- Joins a stepper motor's shaft to the threaded rod that lifts a small 3D printer's carriage, in line, one to one.
- Datum: the motor's flange, heights upward along the shaft.
- Shaft: 5 mm, ending 18 mm up, with a flat 2 mm from the axis on its last 15 mm. The motor's pilot stands 2 mm high.
- Rod: M6, plain sawn end, standing on the end of the shaft.
- Room: a 22.5 mm wide opening surrounds the axis up to 16 mm; the carriage comes down to 38 mm.
- Torque: 0.14 N m at stall. Thrust: 12 N down in use, up to 170 N either way at stall.
- The motor runs warm. The rod must come out with hand tools.
- Needed: 20 a year.

Both ends must let go separately, so this is one slit clamp with an M3 screw for each. Its body is 18.5 mm across, which leaves 2 mm all round in the opening for the lower screw's end to stand out, and 28 mm long: 15 mm on the shaft and 13 mm on the rod.

The shaft's bore has a matching flat, so torque there does not rely on friction. The rod is round and does. At 0.2 friction the torque alone needs 0.14 / (2 × 0.2 × 0.003) = 117 N of squeeze. Downward thrust passes from rod to shaft end. An upward pull hangs on the clamp alone. At stall its 170 N joins the torque's 0.14 / 0.003 = 47 N at the rod's surface, which makes √(170² + 47²) = 176 N and needs 176 / (2 × 0.2) = 440 N of squeeze. An M3 screw can give that, but warm ABS may creep under it, so the pull should be tested.

It is printed solid in ABS, which stands the motor's warmth better than PETG. Printed upright, the clamp bends along its layers and not across them. The 6 mm bore is reamed so that the rod runs true. Hexagon pockets hold the nuts while a screwdriver turns the screws.

The part in OpenSCAD (millimetres):

```openscad
// Coupler. A slit clamp for the motor's flatted shaft and the M6 rod. Its lower end, z = 0, lies 3 mm above the motor's flange.

$fn = 96;

LEAD_IN = 0.5;
M3_CLEAR = 3.4;
MOTOR_SHAFT = 5;
MOTOR_FLAT_L = 15;
MOTOR_FLAT = 2;
Z_SCREW_D = 6;
COUPLER_D = 18.5;
COUPLER_H = 28;
COUPLER_SCREW_X = 5.5;
COUPLER_SCREW_Z = [8, 22];  // one screw for the shaft and one for the rod
COUPLER_SEAT = 3.5;
SLIT = 1.2;
step = MOTOR_FLAT_L;  // the screw stands on the shaft's end
eps = 0.01;

module body() {
    r = COUPLER_D / 2;
    rotate_extrude()
        polygon([
            [0, 0], [r - LEAD_IN, 0], [r, LEAD_IN],
            [r, COUPLER_H - LEAD_IN], [r - LEAD_IN, COUPLER_H], [0, COUPLER_H]
        ]);
}

module shaft_bore() {
    difference() {
        translate([0, 0, -eps])
            cylinder(d = MOTOR_SHAFT, h = step + 2 * eps);
        translate([-MOTOR_SHAFT / 2 - eps, MOTOR_FLAT, step - (MOTOR_FLAT_L - 1)])
            cube([MOTOR_SHAFT + 2 * eps, 1, MOTOR_FLAT_L - 1]);
    }
}

module rod_bore() {
    translate([0, 0, step])
        cylinder(d = Z_SCREW_D, h = COUPLER_H - step + eps);
    translate([0, 0, COUPLER_H - LEAD_IN])
        cylinder(r1 = Z_SCREW_D / 2, r2 = Z_SCREW_D / 2 + LEAD_IN + eps, h = LEAD_IN + eps);
}

// An M3 screw along y, with its head at +y and its nut at -y.
module clamp_screw() {
    rotate([90, 0, 0]) {
        cylinder(d = M3_CLEAR, h = COUPLER_D + 2 * eps, center = true);
        translate([0, 0, -COUPLER_D / 2 - eps])
            cylinder(r = 3, h = COUPLER_D / 2 - COUPLER_SEAT + eps);
        translate([0, 0, COUPLER_SEAT])
            rotate([0, 0, 30])
                cylinder(r = 2.9 / cos(30), h = COUPLER_D, $fn = 6);
    }
}

difference() {
    body();
    shaft_bore();
    rod_bore();
    translate([0, -SLIT / 2, -eps])
        cube([COUPLER_D, SLIT, COUPLER_H + 2 * eps]);
    for (z = COUPLER_SCREW_Z)
        translate([COUPLER_SCREW_X, 0, z])
            clamp_screw();
}
```
